The drone's payload is a 2.5 kg carrier with a base 100 mm wide and 120 mm long. It needs a floor to stand on and be strapped to.

The floor hangs between two frames, each 4 mm thick. With y aft from the aircraft's middle, the front frame's rear face is at y -68 and the rear frame's front face at y 180. Both have slots for 3 mm material at x ±30, 24.2 mm wide and 3.2 high. The fuselage's side is at least 85 mm from the centreline at this height, and the belly is about 18 mm below.

For balance the carrier's middle must lie at y 15. Two 20 mm hook-and-loop straps hold it and should grip near its sides. Design for 3 g, which is 74 N. The bay may get wet when the hatch is open. Build rate: 60 aircraft a year, one floor each.

A flat plate will do if it is stiff enough over 248 mm. With 74 N spread over the carrier's 120 mm, the bending moment peaks at about 3.1 N m. Across the strap slots, 3 mm plywood has 134 x 3² / 6 = 201 mm³ left, so it sees 15 MPa. Birch plywood stands that along its face grain, but only about 10 MPa across it, so the floor must be cut with the face grain running fore and aft. At 12 GPa along the grain it then sags about 5 mm under 74 N, well short of the belly. It also fits the slots in the frames.

The plate is 144 mm wide, well clear of the fuselage's sides. Two tabs at each end, 24 mm wide and 4 mm long, fill the frames' thickness and are bonded there; they set the floor's place without a jig.

Four slots, 26 x 5 mm, stand at x ±60 and 50 mm ahead of and behind y 15. They leave 115 mm clear across, so the straps come up close beside a 100 mm carrier and also show the loader where its middle belongs.

The outline is laser-cut, and varnish keeps the wet out.

CAD program (FreeCAD, mm):

```python
"""Cargo floor."""

import FreeCAD as App
import Part
from FreeCAD import Vector

PLY = 3
FRAME_PLY = 4
REAR_Y = 182
FLOOR_HALF = 72
TAB, TAB_X = 24, 30  # tabs of the decks in the frames
JOINER_Y = -70
STRAP_W = 20
CARGO_Y, LASHING, LASHING_SLOT = 15, (120, 100), 5


def deck(half, y0, y1, ends):
    """A deck between two frames, with tabs at the ends named by 1 (aft) and -1."""
    plate = Part.makeBox(2 * half, y1 - y0, PLY, Vector(-half, y0, 0))
    corners = [e for e in plate.Edges if abs(e.tangentAt(e.FirstParameter).z) > 0.99]
    plate = plate.makeFillet(6, corners)
    tabs = []
    for way in ends:
        for x in (-TAB_X, TAB_X):
            y = y1 if way > 0 else y0
            tabs.append(Part.makeBox(TAB, 2 * FRAME_PLY, PLY, Vector(x - TAB / 2, y - FRAME_PLY, 0)))
    return plate.multiFuse(tabs).removeSplitter()


def slot(x, y, length, width):
    """A slot along y, centred on (x, y), with round ends."""
    r = width / 2
    h = length / 2 - r
    a, b = Vector(x + r, y - h, 0), Vector(x + r, y + h, 0)
    c, d = Vector(x - r, y + h, 0), Vector(x - r, y - h, 0)
    wire = Part.Wire([
        Part.LineSegment(a, b).toShape(),
        Part.Arc(b, Vector(x, y + h + r, 0), c).toShape(),
        Part.LineSegment(c, d).toShape(),
        Part.Arc(d, Vector(x, y - h - r, 0), a).toShape(),
    ])
    return Part.Face(wire).extrude(Vector(0, 0, PLY))


floor = deck(FLOOR_HALF, JOINER_Y + FRAME_PLY / 2, REAR_Y - FRAME_PLY / 2, [1, -1])
for i in (-1, 1):
    for j in (-1, 1):
        x, y = i * LASHING[0] / 2, CARGO_Y + j * LASHING[1] / 2
        floor = floor.cut(slot(x, y, STRAP_W + 6, LASHING_SLOT))  # for the straps

result = floor
Part.show(result)
```
